Ten magnets, two bearings and an encoder all sit on this servo motor shaft. Zero is the motor's mounting face, with plus toward the output. The output end is 8 h6 to +25 mm, with a keyway for a 3 by 16 mm key and an M3 thread in its end. The gearhead's clamp hub, with an 8.02 mm bore, slides over it as far as +4 mm and grips it without the key. The front bearing, 8 mm bore and 7 mm wide, has its rear side at -6.8; the rear one, 6 mm bore and 5 mm wide, has its front side at -49.5. The magnets form a ring 30 mm long from -42.2 to -12.2, with a 14.04 mm inside, and are bonded on; they need steel beneath for their flux. An encoder hub with a Ø5 bore slides on the tail, which ends at -66 and takes an M2.5 screw. Peak torque is 0.95 N m, with 75 N across the tip, at up to 5000 r/min. Production is 10,000 a year.

The magnets need steel behind them, so I make the rotor's core part of the shaft: Ø14, 30 mm long. That saves a pressed sleeve and its runout. C45 is strong enough: 75 N at the tip, 28.3 mm from the front bearing's middle, bends the Ø8 section to about 42 MPa.

It is turned from bar, the keyway is milled, and the seats are ground between centres. Both end threads therefore start in 60 degree centres.

A Ø15 collar, 1.5 mm long, stops the magnets at the front while the glue sets. The front bearing rests against a Ø10.5 shoulder and the rear one against the step from 6 to 8 mm. Both seats are 0.006 mm over size for a light press.

The tail is Ø4.98, so the encoder's hub slides on. The keyway is 1.8 mm deep and ends 2 mm from the tip.

The model, in CadQuery:

```python
"""Motor shaft."""

import math
import cadquery as cq

EDGE = 0.3  # chamfer on the tail, the rear seat, the core and its collar
SMALL_SEAT = 0.006
CLOSE = 0.02  # play of the encoder's hub on the tail
PITCH = {2: 0.4, 2.5: 0.45, 3: 0.5, 4: 0.7, 6: 1}  # ISO metric coarse
TAP_DRILL = {2: 1.6, 2.5: 2.05, 3: 2.5, 4: 3.3, 6: 5}
DRILL_ANGLE = 140
RUN_OUT = 3  # pitches of drilled hole under a blind thread
BEARING_608 = (8, 22, 7)
BEARING_696 = (6, 15, 5)
SHAFT_D = 8  # 8 h6
FLANGE_L = 8
MOTOR_PILOT_H = 2.5
FRONT_SEAT_TOP = 1.2
WAVE_H = 1
FRONT_BEARING_Z = FRONT_SEAT_TOP - WAVE_H - BEARING_608[2]
FRAME_L = 36
FRAME_Z = -FLANGE_L - FRAME_L
STACK_Z, STACK_L = -42.2, 30
STACK_TOP = STACK_Z + STACK_L
REAR_BEARING_Z = -10.5
CORE_D, CORE_STOP_D, CORE_STOP_L = 14, 15, 1.5  # the rotor's core is part of the shaft; the magnets stop on its collar
SHAFT_REACH, SHAFT_COLLAR_D, SHAFT_TAIL_D, SHAFT_END = 25, 10.5, 5, -66
KEY_W, KEY_L, KEY_DEPTH, KEY_FROM_TIP = 3, 16, 1.8, 2  # DIN 6885; the clamp hub takes the shaft without its key
SHAFT_THREAD_L, TAIL_THREAD_L = 8, 6.5
CENTRE_D = {3: 4, 2.5: 3.2}  # mouths of the 60 degree centres round the two threads
REAR_SHOULDER_Z = FRAME_Z + REAR_BEARING_Z + BEARING_696[2]
TAIL_Z = FRAME_Z + REAR_BEARING_Z - 1
REAR_SEAT_D, FRONT_SEAT_D = BEARING_696[0] + SMALL_SEAT, BEARING_608[0] + SMALL_SEAT
SHAFT_OUTSIDE = [
    (SHAFT_TAIL_D - CLOSE, SHAFT_END, EDGE), (SHAFT_TAIL_D - CLOSE, TAIL_Z), (REAR_SEAT_D, TAIL_Z, EDGE), (REAR_SEAT_D, REAR_SHOULDER_Z),
    (SHAFT_D, REAR_SHOULDER_Z), (SHAFT_D, STACK_Z), (CORE_D, STACK_Z, EDGE), (CORE_D, STACK_TOP),
    (CORE_STOP_D, STACK_TOP), (CORE_STOP_D, STACK_TOP + CORE_STOP_L, EDGE), (SHAFT_COLLAR_D, STACK_TOP + CORE_STOP_L),
    (SHAFT_COLLAR_D, FRONT_BEARING_Z), (FRONT_SEAT_D, FRONT_BEARING_Z), (FRONT_SEAT_D, MOTOR_PILOT_H), (SHAFT_D, MOTOR_PILOT_H), (SHAFT_D, SHAFT_REACH, 0.5)]


def outside_profile(points):
    """The (diameter, z) corners of a shaft, with its chamfers written out."""
    return chamfered([(0, points[0][1]), *points, (0, points[-1][1])])


def chamfered(points):
    out = []
    for k, (d, z, *size) in enumerate(points):
        if not size:
            out.append((d, z))
            continue
        for near in (points[k - 1], points[k + 1]):
            way = cq.Vector((near[0] - d) / 2, near[1] - z).normalized() * size[0]
            out.append((d + 2 * way.x, z + way.y))
    return out


def turned(corners):
    """A closed (diameter, z) outline, revolved about z."""
    return (
        cq.Workplane("XZ")
        .polyline([(d / 2, z) for d, z in corners])
        .close()
        .revolve(360, (0, 0), (0, 1))
    )


def tapped_hole(size, length):
    """A blind thread from z = 0 downward, over its drilled run-out, with its centre."""
    drill, bottom = TAP_DRILL[size], length + RUN_OUT * PITCH[size]
    point = drill / 2 / math.tan(math.radians(DRILL_ANGLE / 2))
    mouth = CENTRE_D[size]
    centre = (mouth - size) / 2 / math.tan(math.radians(30))
    return turned([
        (0, 0), (mouth, 0), (size, -centre), (size, -length),
        (drill, -length), (drill, -bottom), (0, -bottom - point)])


keyway = (
    cq.Workplane("YZ")
    .workplane(offset=SHAFT_D / 2 - KEY_DEPTH)
    .center(0, SHAFT_REACH - KEY_FROM_TIP - KEY_L / 2)
    .slot2D(KEY_L, KEY_W, 90)
    .extrude(SHAFT_D / 2)
)
shaft_thread = tapped_hole(3, SHAFT_THREAD_L).translate((0, 0, SHAFT_REACH))
tail_thread = tapped_hole(2.5, TAIL_THREAD_L).rotate((0, 0, 0), (1, 0, 0), 180).translate((0, 0, SHAFT_END))

result = turned(outside_profile(SHAFT_OUTSIDE)).cut(keyway).cut(shaft_thread).cut(tail_thread)
```
